800 a year, four to a robot: the pins on which its levelling rods turn.

Zero is the lever's face under the pin's flange. The lever is 50 mm thick, bored 60 mm, with six M8 threads on an 86 mm circle. Beyond it the rod's eye runs on two tapered bearings of 50 mm bore, whose outer faces lie at 71 and 123 mm. A seal for a 60 mm shaft works between 57 and 65 mm. A locknut M50 x 1.5, 11 mm wide, sets the bearings from the far end, and a closed cover stands at 136 mm.

The rod loads the pin with 10 kN at 97 mm. Grease has to enter from the flange side, reach the closed far end and come back through the bearings. The nipple must not stick out. Brick dust everywhere.

Lever, bearings and nut give the steps: 60 mm through lever and seal, 50 mm for the bearings, then the M50 x 1.5 thread behind a relief. Both fits are 0.02 mm under size, so the pin slides in by hand and the nut can move the bearings.

The seal already sits in the eye, its lip toward the incoming pin. A 0.5 mm chamfer on the 60 mm step would start at 59 mm and could fold or cut the lip, which then lets the dust in. So that edge has a 20 degree lead from 56 to 60 mm, 5.5 mm long. It ends at 65.5 mm, clear of the seal, and leaves the bearing a shoulder 3 mm high.

Stress is low. At the lever's face the moment is 10 kN x 47 mm = 470 N m, or 22 MPa, and at the 50 mm shoulder 21 MPa. The pin is turned from quenched and tempered 42CrMo4, which also gives the fine thread firm flanks.

A flange of 110 x 12 mm takes the six screws. Two M8 threads on the same circle jack the pin out when dust and rust have gripped it.

The nipple sits 34 mm deep in a 25 mm hole in the flange side, out of harm's way. From there a 10 mm hole runs to the far end, which stops 1 mm short of the cover. Grease fills that end and returns through the bearings.

The model, in CadQuery:

```python
"""Link pin. z = 0 is the lever's face under the flange; the brief's distances from it run toward -z."""

import cadquery as cq

SLIDE = 0.02
LIP_LEAD = (4, 5.5)  # off the diameter and along the pin: 20 degrees, on which the seal's lip rides up unhurt
PITCH = {3: 0.5, 4: 0.7, 5: 0.8, 6: 1, 8: 1.25, 10: 1.5, 12: 1.75, 16: 2, 20: 2.5, 24: 3}
TAP_DRILL = {3: 2.5, 4: 3.3, 5: 4.2, 6: 5, 8: 6.8, 10: 8.5, 12: 10.2, 16: 14, 20: 17.5, 24: 21}
CLEAR = {3: 3.4, 4: 4.5, 5: 5.5, 6: 6.6, 8: 9, 10: 11, 12: 13.5, 16: 17.5, 20: 24}
BORE, WIDTH = 50, 20  # bearing 32010
LEVER, EYE_GAP, EYE = 50, 5, 84  # a rod end: lever's thickness, gap, eye's width
BODY, FLANGE, THICK = 60, 110, 12
SCREW, SCREWS, CIRCLE = 8, 6, 86
SEAT, THREAD_PITCH = 36, 1.5
UP, DOWN = 1, -1
EASE = 0.5
PIN_NIPPLE_SUNK = 34
GREASE = 8


def spun(profile):
    """A solid of revolution about z through (diameter, z)."""
    return cq.Workplane("XZ").polyline([(d / 2, z) for d, z in profile]).close().revolve(360, (0, 0), (0, 1))


def drilled(side, level, d, depth):
    """A drill's hole on the axis, with its pointed end."""
    return spun([(0, level), (d, level), (d, level - side * depth), (0, level - side * (depth + 0.3 * d))])


def cone_face(side):
    """The level of the pin's shoulder (UP) or of its nut (DOWN)."""
    eye_middle = -(LEVER + EYE_GAP + EYE / 2)
    return eye_middle + side * (EYE / 2 - SEAT + WIDTH)


shoulder, nut = cone_face(UP), cone_face(DOWN)
end = nut - 12
journal, body = BORE - SLIDE, BODY - SLIDE
relief = BORE - 1 - THREAD_PITCH
low, long = LIP_LEAD

pin = spun([
    (0, end),
    (journal - 2 * EASE, end),
    (journal, end + EASE),
    (journal, nut - 1),
    (relief, nut - 1),
    (relief, nut + 3),
    (journal, nut + 3),
    (journal, shoulder),
    (BODY - low, shoulder),
    (body, shoulder + long),
    (body, 0),
    (FLANGE - 2 * EASE, 0),
    (FLANGE, EASE),
    (FLANGE, THICK - EASE),
    (FLANGE - 2 * EASE, THICK),
    (0, THICK),
])

# The flange's screw holes, and two threads to draw it out by.
top = cq.Workplane("XY", origin=(0, 0, THICK))
flange_holes = top.polarArray(CIRCLE / 2, 0, 360, SCREWS).circle(CLEAR[SCREW] / 2).extrude(-(THICK + 0.5))
jacking_threads = top.polarArray(CIRCLE / 2, 180 / SCREWS, 360, 2).circle(SCREW / 2).extrude(-(THICK + 0.5))

grease_depth = PIN_NIPPLE_SUNK + 12
grease_thread = top.circle(GREASE / 2).extrude(-grease_depth)

result = (
    pin.cut(flange_holes)
    .cut(jacking_threads)
    .cut(drilled(UP, THICK, 25, 30))
    .cut(grease_thread)
    .cut(drilled(UP, THICK, TAP_DRILL[GREASE], grease_depth + 3 * PITCH[GREASE]))
    .cut(drilled(DOWN, end, 10, 97))
)
```
